Two battery packs ride on top of a drone's plastic hopper, and this tray carries them. Each is 200 mm long, 65 mm wide and 90 mm high and weighs 2.6 kg; they stand side by side, lengthwise along x, and meet on the centre line. From that centre, the hopper offers M4 threads at (±122, ±66). Two straps, 16 mm wide, go round both packs at x = ±60. Keepers for the bolts of the hopper's lids are held by M3 screws at (±129, ±8), and the lids begin at x = ±146. A hard landing triples the packs' weight to 153 N. Fertiliser dust and damp are normal here. One is needed per aircraft, 1,000 a year.

The tray has to carry 153 N to four screws in a soft hopper and give keepers and straps a firm hold. A flat sheet does this with no bends, laser-cut from 5052-H32, which stands damp and fertiliser well, and anodised.

At 274 x 164 mm it reaches past all the screws and ends 9 mm short of the lids. The 3 mm thickness gives the keepers' M3 threads six turns, so they are tapped straight into the sheet. Four strap slots, 22 x 4 mm, lie at y = ±66, right at the packs' outer faces, so the straps pull straight down.

Under each pack nine slanted slots, 46 x 7 mm, take out about 45 g in all. The webs between them are 13 mm wide, and the packs bridge the slots. The corners have a 14 mm radius, to spare hands and leads.

The part in build123d (millimetres):

```python
"""Battery tray."""

import math
from build123d import *

M4_CLEAR = 4.5
KEEPER_SCREWS = [(129, 8), (129, -8)]
TRAY_L = 274
TRAY_W = 164
TRAY_T = 3
TRAY_SCREW = (122, 66)
TRAY_SLOTS = 9
TRAY_SLOT = (22, 46, 7, 65)
PACK, PACK_Y = (200, 65, 90), 32.5
STRAP_X = 60
STRAP_W = 16
QUARTERS = [(1, 1), (-1, 1), (-1, -1), (1, -1)]


def tan(degrees):
    return math.tan(math.radians(degrees))


def spun(profile, axis=Axis.Z, angle=360):
    """A (radius, height) profile turned about z, or about x."""
    return Solid.revolve(Face(Wire.make_polygon([(r, 0, h) if axis == Axis.Z else (h, 0, r) for r, h in profile])), angle, axis)


def peg(at, d, z0, z1, draft=0.0):
    """An upright pin, of diameter d at z0, that narrows toward z1."""
    d1 = d - 2 * abs(z1 - z0) * tan(draft)
    return Pos(*at) * spun([(0, z0), (d / 2, z0), (d1 / 2, z1), (0, z1)])


def mirrored(x, y):
    return [(sx * x, sy * y) for sx, sy in QUARTERS]


def holes(points, d, z0, z1):
    return [peg(at, d, z0, z1) for at in points]


TRAY_TAPS = [(side * x, y) for side in (1, -1) for x, y in KEEPER_SCREWS]
taps = True

pitch, length, width, slant = TRAY_SLOT
with BuildPart() as tray:
    with BuildSketch():
        RectangleRounded(TRAY_L, TRAY_W, 14)
        for side in (1, -1):
            with Locations((0, side * PACK_Y)), GridLocations(pitch, 0, TRAY_SLOTS, 1):
                SlotOverall(length, width, rotation=side * slant, mode=Mode.SUBTRACT)
        with Locations(mirrored(STRAP_X, PACK[1] + 1)):
            SlotOverall(STRAP_W + 6, 4, mode=Mode.SUBTRACT)
        with Locations(mirrored(*TRAY_SCREW)):
            Circle(M4_CLEAR / 2, mode=Mode.SUBTRACT)
    extrude(amount=TRAY_T)
    if taps:
        add(holes(TRAY_TAPS, 3, 0, TRAY_T), mode=Mode.SUBTRACT)

result = tray.part
```
